Under the load deck of an electric vehicle, a short centre bar holds up the skin above the battery, and this part carries one end of it. It spans the 496 mm between two cross bars, whose walls have 9 mm holes 14 mm above and below mid-height. All the bars are 50 mm high and must end flush under the skin. Measured from the part's own middle, the centre bar butts against it with two M8 threads at ±14 mm along its length. Battery leads of 11 mm cross at ±58 mm and sensing leads of 5 mm at ±198, all at mid-height. A current sensor with two M5 screws, 56 mm apart, sits round the lead at -58 mm. The worst load is 2.45 kN at the middle, doubled on bumps. The yearly need is 120.

It is a short beam loaded at its middle. At the doubled load of 4.9 kN the moment is 4,900 x 496 / 4 = 608 N·m. A bar of 15 x 50 mm has a section modulus of 6,250 mm³, so the stress is 97 MPa, well inside 6061-T6. Flat bar of that size needs only sawing to length, drilling and tapping in a jig.

The 15 mm also suit the ends, where M8 threads leave 3.5 mm of metal on each side. Two per end, 28 mm apart in height, keep the bar from turning.

All the cross holes lie at mid-height, where bending stress is lowest: 9 mm for the centre bar's screws, and 16 mm for the leads, which leaves room for a rubber sleeve. The sensor must sit on the face away from the centre bar, which is 56 mm wide and leaves no room for the head of the sensor's screw 30 mm from the middle. Its M5 threads go right through, so that either face of the part can be turned that way.

CAD program (build123d, mm):

```python
"""Stringer."""

from collections import namedtuple
from build123d import *

PITCH = {3: 0.5, 4: 0.7, 5: 0.8, 6: 1, 8: 1.25, 10: 1.5, 12: 1.75}
CORE = {3: 2.5, 4: 3.3, 5: 4.2, 6: 5, 8: 6.8, 10: 8.5, 12: 10.2}  # tap drills
CLEAR = {3: 3.4, 4: 4.5, 5: 5.5, 6: 6.6, 8: 9, 10: 11, 12: 13}
TAPER = 1 / 10  # of a ball stud, on its diameter
PY = (0, 1, 0)
NY = (0, -1, 0)
BOTH = (1, -1)
Drilled = namedtuple("Drilled", "at along d depth kind", defaults=["plain"])
BAR_W = 56
BAR_H = 50
BAR_PORTS = (-14, 14)
BAR_X = 276
STRINGER_T = 15
STRINGER_SCREWS = (-14, 14)
STRINGER_WAY_D = 16
STRINGER_L = 2 * BAR_X - BAR_W
ROW_X = 128
POLE_X = 70
SENSOR_X = POLE_X - ROW_X
SENSOR_SCREWS = 28


def drill(holes):
    """Cuts a list of holes into the piece that is being built. Threads are plain, at their major diameter."""
    tools = []
    for hole in holes:
        mouth = Plane(hole.at, z_dir=hole.along)
        if hole.kind == "taper":
            tools.append(Solid.make_cone(hole.d / 2, (hole.d - TAPER * hole.depth) / 2, hole.depth, mouth))
        else:
            tools.append(Solid.make_cylinder(hole.d / 2, hole.depth, mouth))
        if hole.kind == "tapped":
            tools.append(Solid.make_cylinder(CORE[hole.d] / 2, 3 * PITCH[hole.d], mouth.offset(hole.depth)))
        if hole.kind == "sunk":
            tools.append(Solid.make_cone(hole.d, hole.d / 2, hole.d / 2, mouth))
    add(tools, mode=Mode.SUBTRACT)


STRINGER_WAYS = {(row, side): row * (ROW_X - side * POLE_X) for row in BOTH for side in BOTH}  # in line with the cells' terminals
STRINGER_HOLES = [Drilled((s * STRINGER_L / 2, 0, h), (-s, 0, 0), 8, 26, "tapped") for s in BOTH for h in STRINGER_SCREWS]
STRINGER_HOLES += [Drilled((x, -STRINGER_T / 2, 0), PY, d, STRINGER_T) for places, d in ((BAR_PORTS, CLEAR[8]), (STRINGER_WAYS.values(), STRINGER_WAY_D)) for x in places]
STRINGER_HOLES += [Drilled((SENSOR_X + s * SENSOR_SCREWS, STRINGER_T / 2, 0), NY, 5, STRINGER_T, "through") for s in BOTH]

with BuildPart() as stringer:
    Box(STRINGER_L, STRINGER_T, BAR_H)
    drill(STRINGER_HOLES)

result = stringer.part
```
